This is the fixed half of a survey drone's left tail surface. It holds a moving flap and the servo that drives it. The datum is the locating peg on the tail body's root face; measure aft, and outward along the fin.

- Root face: symmetrical section, chord from 15 ahead of the peg to 126 aft, about 13 mm thick. The peg is 3 mm across and 3 long.
- A 4 × 2 mm carbon tube leaves the root 64 aft, swept 11°, and stands out 237 mm.
- The flap fills the rear from 3 to 231 mm out. Its hinge line starts 85 aft, swept 11°. Hinges of 16 mm width and 0.8 mm leaf sit 32, 115 and 198 mm beyond the horn, which is 9 mm out.
- Servo: 23 × 9 mm case, its shaft 58 mm ahead of the horn, arm on the upper face. It must come out for repair, with its plug, 10.4 × 4 × 22 mm. The lead leaves by the root, into a 9 × 4 mm opening in the tail body, 54 mm aft.
- Air load: 4 N. Servo force: up to 22 N.
- 25 a year.

The carbon tube does the bending work: 4 N at about 107 mm from the root gives 430 N·mm over 5.9 mm³, or 73 MPa. The shell only has to hold its shape, so it is sintered PA12 with a 0.85 mm skin, standing on its root so that the layers follow the section.

The tube is bonded in short collars at its ends and at three 0.8 mm ribs. A web ties them to both skins. A full-length bore would trap powder. The peg's 3.2 mm hole, 64 mm ahead of the tube, sets the angle.

A 9 mm servo in a 13 mm section leaves little room, so the floor of its pocket is one with the upper skin, and the arm comes out through an opening there. The pocket opens below for a screwed lid and also holds the plug.

The leaves enter slots 1 mm high that open into the hollow. Three vents in the rear wall, ahead of the flap, let air in to blow the powder out through the root's windows. A rounded cap closes the outer end.

The part in CadQuery (millimetres):

```python
"""Left fin, lying flat with its upper face up. x runs aft from the drone's nose, the span along -y from the axis of the pod, which is the tail body.
The brief's datum, the peg, is at (832, -17, 0). The right fin is built first, with its span along +y, and then mirrored."""

import math
import cadquery as cq

WEB = 0.8
RIB = 1.2
GLUE = 0.1  # bond line
BOND, COLLAR = 0.2, 10  # epoxy round a carbon tube, and the length of each of its seats
PLAY = 0.3  # between printed pieces that slide
LEAD_IN = 0.5
PLUG_WAY = (9, 4)  # passes a servo's 8 x 2.7 plug
PILOT = 1.7  # for the 2.2 screws
FAR = 1500  # beyond the whole airframe
PEG_D = 3
PEG_HOLE = PEG_D + 0.2
STATIONS = [(1 - math.cos(math.pi * k / 12)) / 2 for k in range(13)]
TRAILING = 0.8  # thickness of trailing edges
SERVO_X, SERVO_DEPTH, DOME = (-6, 17), 23, 3
EARS_X = (-10.75, 21.75)
EARS_W = 7
EARS_Z = (-7.6, -6)
EXTENSION, EXTENSION_AT = (10.4, 4, 22), cq.Vector(28.5, 0, -2)  # its plug in the socket of an extension lead, beside a flap's servo
SLIM_T = 9
ARM_Z = 4.9
BAY_X = (-14, 36)
BAY_Z = (-25, 11)
BAY_SCREWS = [(18, 4), (-10.5, -13)]
HINGE_GAP = 1.2
RUDDER_LEAVES = (32, 115, 198)
LEAF = (12, 16, 0.8)
KNUCKLE_D = 2.4
FIN_VENTS = (73, 156, 217)
ROD_L = 58
FIN_FOIL = tuple(tuple(side * h for h in (0, 1.7, 3.2, 4.2, 4.7, 4.65, 4.2, 3.4, 2.5, 1.6, 0.75, 0.2, 0)) for side in (1, -1))
FIN_ROOT, FIN_END = 17, 252  # along the span from the pod's axis
FIN_LE, FIN_TE, FIN_HINGE = (810.5, 0.4), (955.5, 0.14), (913.5, 0.196)  # x at the pod's axis, and its growth along the span
FIN_CAP = [(FIN_END, 0, 1), (258, 1.5, 0.93), (264, 7, 0.72), (269, 20, 0.35)]  # span, set-back of the leading edge, share of the thickness
FIN_SKIN, FIN_CAP_ROOM = 0.85, (259.5, 2.5, 0.9)  # the wall, and where the hollow ends
RUDDER_SPAN, RUDDER_HORN = (20, 248), 26
FIN_SPAR, FIN_SPAR_AT, FIN_SPAR_SWEEP = (4, 2, 250), (893.5, 4, 0), 11
FIN_RIBS, FIN_PEG_X = (88, 140, 195), 832


def eased(rows, x):
    """The row at x, on curves that pass through the given rows and never overshoot them."""
    k = min(max(sum(r[0] <= x for r in rows) - 1, 0), len(rows) - 2)
    rate = lambda i, c: (rows[i + 1][c] - rows[i][c]) / (rows[i + 1][0] - rows[i][0])

    def slope(i, c):
        p, q = rate(max(i - 1, 0), c), rate(min(i, len(rows) - 2), c)
        return 2 * p * q / (p + q) if p * q > 0 else 0

    h = rows[k + 1][0] - rows[k][0]
    t = (x - rows[k][0]) / h
    return [(1 + 2 * t) * (1 - t) ** 2 * a + t * (1 - t) ** 2 * h * slope(k, c) + t * t * (3 - 2 * t) * b + t * t * (t - 1) * h * slope(k + 1, c)
            for c, (a, b) in enumerate(zip(rows[k], rows[k + 1]))]


def foil(shape, nose, tail, up, share=1.0, wall=0.0, solid_tail=2):
    """A wing section between its leading and trailing edge, or the room in it behind a wall."""
    nose, chord, up = cq.Vector(nose), cq.Vector(tail) - cq.Vector(nose), cq.Vector(up)
    lines = [[nose + chord * s + up * (chord.Length * share * h / 100 + side * s * TRAILING / 2) for s, h in zip(STATIONS, heights)] for side, heights in zip((1, -1), shape)]
    points, run = lines[0][::-1] + lines[1][1:], [math.sin(math.pi * k / 24) for k in range(-12, 13)]
    if wall:
        inward = [(b - a).cross(up.cross(chord)).normalized() for a, b in zip(points, points[2:])]
        kept = range(solid_tail, 25 - solid_tail)
        points, run = [points[k] + inward[k - 1] * (wall * {11: 1.15, 12: 2, 13: 1.15}.get(k, 1.03)) for k in kept], [run[k] for k in kept]
    return cq.Wire.assembleEdges([cq.Edge.makeSpline(points, parameters=run), cq.Edge.makeLine(points[-1], points[0])])


def fin_section(span, back=0.0, share=1.0, wall=0.0):
    """The fin lies flat, its span along y from the pod's axis."""
    return foil(FIN_FOIL, (FIN_LE[0] + FIN_LE[1] * span + back, span, 0), (FIN_TE[0] + FIN_TE[1] * span, span, 0), (0, 0, 1), share, wall, 3)


def fin_form(start, end, wall=0.0):
    return cq.Workplane(obj=cq.Solid.makeLoft([fin_section(span, wall=wall) for span in (start, end)], True))


def fin_half(x, span):
    """Half the fin's thickness."""
    nose, tail = (x0 + growth * span for x0, growth in (FIN_LE, FIN_TE))
    s = (x - nose) / (tail - nose)
    return (tail - nose) * eased(list(enumerate(FIN_FOIL[0])), math.acos(1 - 2 * s) * 12 / math.pi)[1] / 100 + s * TRAILING / 2


def block(x=(-FAR, FAR), y=(-FAR, FAR), z=(-FAR, FAR)):
    """The room between limits along the three axes."""
    return cq.Workplane(origin=(min(x), min(y), min(z))).box(*(abs(b - a) for a, b in (x, y, z)), centered=False)


def about(middle, size):
    return middle - size / 2, middle + size / 2


def grown(limits, by=0.2):
    return limits[0] - by, limits[1] + by


def rod(start, end, d):
    start, end = cq.Vector(start), cq.Vector(end)
    return cq.Workplane(cq.Plane(start, normal=end - start)).circle(d / 2).extrude((end - start).Length)


def bore(start, end, d):
    """A hole from its mouth at start, with a lead-in."""
    start, end = cq.Vector(start), cq.Vector(end)
    return rod(start, end, d).union(cq.Solid.makeCone(d / 2 + LEAD_IN, d / 2, LEAD_IN, start, end - start))


def moved(part, place):
    return part.newObject([shape.moved(place) for shape in part.vals()])


def hinge_frame(origin, along):
    """x aft, y outward along the hinge, z up; the origin lies at the horn."""
    aft = along.cross(cq.Vector(0, 0, 1)).normalized()
    return cq.Location(cq.Plane(origin, aft, aft.cross(along)))


RUDDER = hinge_frame((FIN_HINGE[0] + FIN_HINGE[1] * RUDDER_HORN, RUDDER_HORN, 0), cq.Vector(FIN_HINGE[1], 1, 0))  # in the flat fin
SERVO = RUDDER * cq.Location(cq.Plane((-ROD_L, ARM_Z, 0), (1, 0, 0), (0, -1, 0)))  # on its side, outboard of its arm, a pushrod's length ahead of the horn
FIN_SPAR_PLACE = cq.Location(FIN_SPAR_AT) * cq.Location((0, 0, 0), (0, 0, 1), -FIN_SPAR_SWEEP) * cq.Location((0, 0, 0), (1, 0, 0), -90)  # in the flat fin
FIN_PEG, FIN_SPAR_WAY = cq.Vector(FIN_PEG_X, FIN_ROOT, 0), cq.Vector(math.sin(math.radians(FIN_SPAR_SWEEP)), math.cos(math.radians(FIN_SPAR_SWEEP)), 0)  # in the flat fin


def servo_bay(thick):
    """In a servo's frame: the bay's walls, and its cuts. The lid lies underneath, over the servo, its lead and its plug."""
    face, floor, shelf = thick / 2, -thick / 2 - GLUE, -EXTENSION[1] / 2 - GLUE
    plug_x, plug_z = grown(about(EXTENSION_AT.x, EXTENSION[0])), grown(about(EXTENSION_AT.z, EXTENSION[2]))
    pockets = [(grown(SERVO_X), floor, grown((-SERVO_DEPTH, -DOME))), (grown(EARS_X), -EARS_W / 2 - GLUE, grown(EARS_Z)), (about(0, 17), floor, (-DOME, 8)),
               ((SERVO_X[1], plug_x[1]), shelf, (-SERVO_DEPTH - 0.2, plug_z[0])), (plug_x, shelf, plug_z)]
    walls = block(grown(BAY_X, 1.4), (face - 1, 20), grown(BAY_Z, 1.4))
    cuts = block(grown(BAY_X), (face, 20), grown(BAY_Z))
    for x, y, z in pockets:
        walls = walls.union(block(grown(x, 1), (-thick if y == floor else y - 1, face), grown(z, 1)))  # in a fin the floor is one with the skin
        cuts = cuts.union(block(x, (y, face + 1), z))
    for x, z in BAY_SCREWS:
        walls = walls.union(rod((x, face, z), (x, face - 7, z), 5.4))
        cuts = cuts.union(rod((x, face, z), (x, face - 6.2, z), PILOT))
    cuts = cuts.union(block(plug_x, (shelf, -shelf), (0, BAY_Z[1] + 2)))  # the extension lead passes with either of its ends
    cuts = cuts.union(cq.Workplane("XZ", origin=(0, 0, 2.5)).rect(16, 10).extrude(20).edges("|Y").fillet(3))
    return walls.mirror("XZ"), cuts.mirror("XZ")


def leaf_walls(leaves):
    """In a hinge's frame: the walls round the slots for its leaves.."""
    return [block(about(0, 2 * LEAF[0] - 4), about(y, LEAF[1] + 3 + 2 * WEB), about(0, LEAF[2] + 2 * (GLUE + WEB))) for y in leaves]


def leaf_slots(leaves):
    """The slots, which open into the hollow so that a blade pushes the powder through, and the room for the knuckles.."""
    return [block(about(0, 2 * LEAF[0] + 1), about(y, LEAF[1] + 3), about(0, LEAF[2] + 2 * GLUE)).union(rod((0, y - LEAF[1] / 2 - 1.5, 0), (0, y + LEAF[1] / 2 + 1.5, 0), KNUCKLE_D + 2 * PLAY))
            for y in leaves]


def spar_sleeve(d, start, end, ribs, last=COLLAR):
    """Along z: a tube's short collars, at both ends and at the ribs, on a web that joins both skins. Between them the tube lies free, and the powder falls out.."""
    r, free = d / 2 + BOND, d / 2 + BOND + RIB + PLAY
    mouths = [start + COLLAR, *(z + way * COLLAR / 2 for z in ribs if start + 2 * COLLAR < z < end - 2 * COLLAR for way in (-1, 1)), end - last]
    sleeve = rod((0, 0, start), (0, 0, end), 2 * (r + RIB)).union(block(about(0, WEB), (-25, 25), (start, end)))
    for a, b in zip(mouths[::2], mouths[1::2]):
        sleeve = sleeve.cut(
            cq.Workplane("XZ")
            .polyline([(0, a - 2 * LEAD_IN), (r - LEAD_IN, a - 2 * LEAD_IN), (r + LEAD_IN, a), (free, a), (free, b), (r + LEAD_IN, b), (r - LEAD_IN, b + 2 * LEAD_IN), (0, b + 2 * LEAD_IN)])
            .close()
            .revolve(360, (0, 0, 0), (0, 1, 0))
        )
    return sleeve


def fin_lead_way():
    """In the flat fin: from the servo's plug through the fin's root into the pod.."""
    return moved(block(about(EXTENSION_AT.x - 0.5, PLUG_WAY[0]), about(0, PLUG_WAY[1]), (BAY_Z[1] + 3, 31)), SERVO)


def fin_windows(span, thick):
    """The openings in a fin's rib, ahead of the spar and behind it.."""
    spar, nose = FIN_SPAR_AT[0] + (span - FIN_SPAR_AT[1]) * math.tan(math.radians(FIN_SPAR_SWEEP)), FIN_LE[0] + FIN_LE[1] * span
    ahead = (FIN_PEG_X + 6, spar - 17) if span == FIN_ROOT else (nose + 10, spar - 5.5)
    middle = sum(ahead) / 2
    windows = cq.Workplane("XZ", origin=(0, span + thick, 0))
    for a, b in ((ahead[0], middle - 1), (middle + 1, ahead[1]), (spar + 5.5, spar + 17)):
        windows = windows.moveTo((a + b) / 2, 0).slot2D(b - a, 2 * (min(fin_half(x, span) for x in (a + 2, b - 2)) - FIN_SKIN - 0.6))
    return windows.extrude(2 * thick)


def make_right_fin():
    bay, pocket = servo_bay(SLIM_T)
    behind = lambda x, grow: moved(block((x, FAR)), RUDDER).intersect(block(y=(RUDDER_SPAN[0] - grow, RUDDER_SPAN[1] + grow)))
    along = lambda span: (span - FIN_SPAR_AT[1]) / FIN_SPAR_WAY.y

    room = (
        fin_form(FIN_ROOT + RIB, FIN_END - 1, FIN_SKIN)
        .union(cq.Solid.makeLoft([fin_section(FIN_END - 1, wall=FIN_SKIN), fin_section(*FIN_CAP_ROOM, wall=FIN_SKIN)], True))
        .cut(behind(-HINGE_GAP / 2 - 1, 5))
    )
    for span in FIN_RIBS:
        room = room.cut(block(y=about(span, WEB)).cut(fin_windows(span, WEB)))
    room = room.cut(moved(spar_sleeve(FIN_SPAR[0], along(FIN_ROOT), FIN_SPAR[2] - 2, [along(span) for span in FIN_RIBS]), FIN_SPAR_PLACE))
    for wall in leaf_walls(RUDDER_LEAVES):
        room = room.cut(moved(wall, RUDDER))
    room = room.cut(moved(bay, SERVO))

    fin = (
        fin_form(FIN_ROOT, FIN_END)
        .union(cq.Solid.makeLoft([fin_section(*row) for row in FIN_CAP]))
        .cut(behind(-HINGE_GAP / 2, 0))
        .cut(room)
    )
    for slot in leaf_slots(RUDDER_LEAVES):
        fin = fin.cut(moved(slot, RUDDER))
    fin = (
        fin.cut(moved(pocket, SERVO))
        .cut(fin_windows(FIN_ROOT, RIB + 0.5))
        .cut(fin_lead_way())
        .cut(rod(FIN_PEG - FIN_SPAR_WAY, FIN_PEG + FIN_SPAR_WAY * 2, PEG_HOLE))
    )
    # vents in the rear wall, ahead of the flap, to blow the powder out by the root
    vents = cq.Workplane("YZ").pushPoints([(y, 0) for y in FIN_VENTS]).slot2D(12, 3.2).extrude(-3)
    spar_hole = bore((0, 0, along(FIN_ROOT)), (0, 0, FIN_SPAR[2] + LEAD_IN), FIN_SPAR[0] + 2 * BOND).union(rod((0, 0, 0), (0, 0, along(FIN_ROOT)), FIN_SPAR[0] + 2 * (BOND + LEAD_IN)))
    return fin.cut(moved(vents, RUDDER)).cut(moved(spar_hole, FIN_SPAR_PLACE))


right = make_right_fin()

result = right.mirror("XZ")
```
